We need the starboard half of a small aircraft's tailplane, 100 a year, with at least 80 cm² of area. It turns on a vertical 4 mm pin, 3.96 as made, from straight outboard to 90° forward. Heights count from the pitch axis, which runs 27 mm ahead of the pin: the bar that carries the pin ends at −1.5, and the pin's clip sits at 12.2. The pitch axis should lie close to a quarter of the chord. A 3 mm stop pin stands 8.3 mm outboard of the fold pin, up to height 10.5, and a spring, 12.1 mm outside, puts its 1.1 mm leg upward at radius 5.67, 54° outboard of forward, from height 8. Folded, the half lies between screw heads at 7.6 and a wing at 14.5. The blade must also clear the body's side, 4 mm outboard of the pin, as it pitches by 20° each way, and, when folded, a hood up to height 13 that reaches 4 mm ahead of the pin. Air load reaches 2.9 N.

Blade, lug and sleeve become one PA12 print; only the bore for the pin is reamed.

The chord is 50 mm, with the leading edge 39 mm ahead of the pin. The pitch axis is then 12 mm behind that edge, at 24%, so the lift trails it slightly and the servo has little to hold. The blade runs from 5 to 194.5 mm outboard: 95 cm².

A symmetrical section, 7% thick with a trailing edge of 0.8 mm, measures 3.7 mm. Centred at height 10 it passes over the screw heads and under the wing.

Play at the pin matters most. The sleeve continues down from the 4 mm lug to the bar, so the bore is 13.4 mm long, and 0.04 mm of clearance allows only 0.17° of tilt. A blind slot, 3.3 mm wide, in the lug's underside takes the stop pin and ends the travel at both ends.

Where slot and spring hole thin the lug, it sees about 2.9 N × 95 mm / 30 mm³ = 9 MPa, but nylon is soft: at full load the tip bends some 15 mm, which flight tests must judge.

The part in CadQuery (millimetres):

```python
"""Starboard tailplane."""

import math
import cadquery as cq

PORT, STARBOARD = 1, -1
SIDES = (PORT, STARBOARD)
TAIL_CHORD, TAIL_THICKNESS, TAIL_EDGE = 50, 0.07, 0.8
TAIL_FOLD = 90
TAIL_LE, TAIL_ROOT, TAIL_TIP, TAIL_RISE, TAIL_LUG_T = 39, 5, 194.5, 10, 4
TAIL_PIN = 4
TAIL_SLEEVE = 8.6
TAIL_STOP_R = 8.3
TAIL_STOP_D = 3
BAR_Z = (-5.5, -1.5)
SPRING_WIRE, SPRING_MEAN, SPRING_TURNS = 1.1, 11, 6.6
LEG_BEND = 1.25
LEG_PLAY = 0.5


def polar(radius, angle):
    return (radius * math.cos(math.radians(angle)), radius * math.sin(math.radians(angle)))


def stations(start, end, count):
    return [start + (end - start) * k / count for k in range(count + 1)]


def half_thickness(s):
    shape = 0.2969 * math.sqrt(s) - 0.126 * s - 0.3516 * s ** 2 + 0.2843 * s ** 3 - 0.1036 * s ** 4
    return 5 * TAIL_THICKNESS * TAIL_CHORD * shape + TAIL_EDGE * s / 2


def surface(side):
    """Points of the upper (1) or lower (-1) face, from the leading edge to the trailing edge."""
    return [
        (TAIL_LE - s * TAIL_CHORD, side * half_thickness(s))
        for s in (root ** 2 for root in stations(0, 1, 14))
    ]


def arc_slot(plane, radius, start, sweep, width):
    inner, outer = radius - width / 2, radius + width / 2
    middle, end = start + sweep / 2, start + sweep
    return (
        plane.moveTo(*polar(outer, start))
        .threePointArc(polar(outer, middle), polar(outer, end))
        .tangentArcPoint(polar(inner, end), relative=False)
        .threePointArc(polar(inner, middle), polar(inner, start))
        .tangentArcPoint(polar(outer, start), relative=False)
        .close()
    )


LEG_RADIUS = math.hypot(SPRING_MEAN / 2, LEG_BEND * SPRING_WIRE)
LEG_HOLE = SPRING_WIRE + LEG_PLAY
LUG_Z = TAIL_RISE - TAIL_LUG_T / 2
TAIL_LEG = polar(LEG_RADIUS, -90 - 360 * SPRING_TURNS)


def make_port_tailplane():
    """A long reamed sleeve holds it on its fold pin, with less than 0.2 degrees of play each way."""
    upper, lower = (surface(side) for side in SIDES)
    outline = upper[::-1] + lower[1:]
    panel = (
        cq.Workplane("XZ", origin=(0, TAIL_ROOT, TAIL_RISE))
        .moveTo(*outline[0])
        .spline(outline[1:], includeCurrent=True)
        .close()
        .extrude(-(TAIL_TIP - TAIL_ROOT))
    )

    lug = cq.Workplane("XY", origin=(-1.8, 2, LUG_Z)).circle(9.2).extrude(TAIL_LUG_T)
    arm = (
        cq.Workplane("XY", origin=(0, 0, LUG_Z))
        .polyline([(-10.5, 4), (5, 4), (6.5, TAIL_ROOT + 0.5), (22, TAIL_ROOT + 0.5), (22, 10), (-4, 18), (-10.5, 12)])
        .close()
        .extrude(TAIL_LUG_T)
    )

    sleeve_end = BAR_Z[1] + 0.1
    sleeve = (
        cq.Workplane("XY", origin=(0, 0, sleeve_end))
        .circle(TAIL_SLEEVE / 2)
        .extrude(LUG_Z - sleeve_end)
    )

    stop_slot = arc_slot(
        cq.Workplane("XY", origin=(0, 0, LUG_Z)), TAIL_STOP_R, 91, TAIL_FOLD - 2, TAIL_STOP_D + 0.3
    ).extrude(2.8)

    return (
        panel.union(lug.union(arm))
        .union(sleeve)
        .copyWorkplane(cq.Workplane("XY", origin=(0, 0, LUG_Z + TAIL_LUG_T)))
        .pushPoints([(0, 0)])
        .hole(TAIL_PIN)
        .pushPoints([TAIL_LEG])
        .hole(LEG_HOLE)
        .cut(stop_slot)
    )


result = make_port_tailplane().mirror("XZ")
```
